A PCR block, 4 to 100 °C, stands on Peltier modules over a heat sink. A frame must keep condensate from the modules, and light and draughts from the tubes. Heights are from the sink; (x, y) from the centre, in mm.
- Block: flange 79 x 115 at heights 4 to 6, body 73 x 109 up to 18.
- Two foam gaskets, 2 thick, squeezed to 1.3: on the sink (80 x 116 inside, 87 x 123 outside) and on the flange.
- Sink threads: M3 at (±47.5, ±36), (0, ±66).
- Leads leave at the left: 1.4 thick at y = ±12, ±24, ±48, height 2.2; 0.7 thick at y = ±4.5, height 4.5. They are sealed in afterwards.
- Raised, all above height 10 passes an 80 x 122 opening. The plate's skirt then reaches down to 22, its web to 28.
- 500 a year.

The frame surrounds a block that reaches 100 °C and must insulate it, so I take PPS with 40% glass fibre. It is a thin stepped shell, which suits moulding. Every step narrows upwards and the lead notches open downwards, so a two-plate mould needs no slides.

The foot is 104 x 142 mm and 3 mm thick. Six pads under it, 1.3 mm high, stand on the sink at the screws. They set the squeeze of the lower gasket, however hard the screws are tightened. The inner step lies 7.3 mm above the sink, 1.3 mm over the flange, and sets the upper one.

Above the step a screen with walls of 1.8 to 1.9 mm continues to 26.5 mm. It reaches 4.5 mm up inside the plate's skirt and stops 1.5 mm below its web. It is just under 78 x 114 mm, so it passes the 80 mm opening; the wider part ends at 9.3 mm, just below.

The walls have 1° of draft outside and 0.5° inside.

The model, in build123d:

```python
"""Stack frame. The foot's underside lies on z = 0, which is 1.3 mm above the sink."""

from build123d import *

DRAFT = 1
PITCH = 9
BLOCK = (73, 109)
BLOCK_H = 14
FLANGE_T = 2
PELTIER_Y = (-36, 0, 36)
STACK_T = 4
LEAD_Y = 12
FRAME_SCREWS = [(x, y) for x in (-47.5, 47.5) for y in PELTIER_Y[::2]] + [(0, -66), (0, 66)]
GASKET_T = 1.3
CUT = Mode.SUBTRACT
CLEAR = {3: 3.4, 4: 4.5, 5: 5.5, 6: 6.6}


def pins(plane, points, d, depth):
    """Cutters for holes that go down from plane."""
    return [Solid.make_cylinder(d / 2, depth, Plane(plane.from_local_coords(p), z_dir=-plane.z_dir)) for p in points]


PROBES = (PITCH / 2, -PITCH / 2)
FRAME_WALL, FRAME_IN, FRAME_FOOT, FOOT_T, FRAME_H = 2, (80, 116), (104, 142), 3, STACK_T + FLANGE_T
SCREEN_H = STACK_T + BLOCK_H + 8.5 - GASKET_T  # reaches up inside the plate's skirt, and keeps light and draughts from the tubes
LEADS = [y + side * LEAD_Y for y in PELTIER_Y for side in (-1, 1)]
NOTCH, LEAD_NOTCH, PROBE_NOTCH = (18, 3.2), 2, 4.2


def frame_notch(height):
    """A way out for a module's lead or a probe."""
    with BuildPart(mode=Mode.PRIVATE) as notch:
        with BuildSketch():
            with Locations((-(FRAME_IN[0] + FRAME_FOOT[0]) / 4, 0)):
                Rectangle(*NOTCH)
        extrude(amount=height, taper=3)
    return notch.part


def frame_room():
    with BuildPart(mode=Mode.PRIVATE) as room:
        for size, height in ((FRAME_IN, FRAME_H), ([s + 1 for s in BLOCK], SCREEN_H)):
            with BuildSketch():
                RectangleRounded(*size, 3)
            extrude(amount=height, taper=DRAFT / 2)
        add([Pos(0, y) * frame_notch(height) for rows, height in ((LEADS, LEAD_NOTCH), (PROBES, PROBE_NOTCH)) for y in rows])
    return room.part


with BuildPart() as frame:
    for size, height in ((FRAME_FOOT, FOOT_T), ([s + 2 * FRAME_WALL for s in FRAME_IN], FRAME_H + FRAME_WALL), ([s + 1 + 2 * FRAME_WALL for s in BLOCK], SCREEN_H)):
        with BuildSketch():
            RectangleRounded(*size, 5)
        extrude(amount=height, taper=DRAFT)
    add(frame_room(), mode=CUT)
    add(pins(Plane.XY, FRAME_SCREWS, 6, GASKET_T))  # stops that set the gaskets' squeeze
    add(pins(Plane.XY.offset(FOOT_T), FRAME_SCREWS, CLEAR[3], FOOT_T + GASKET_T), mode=CUT)

result = frame.part
```
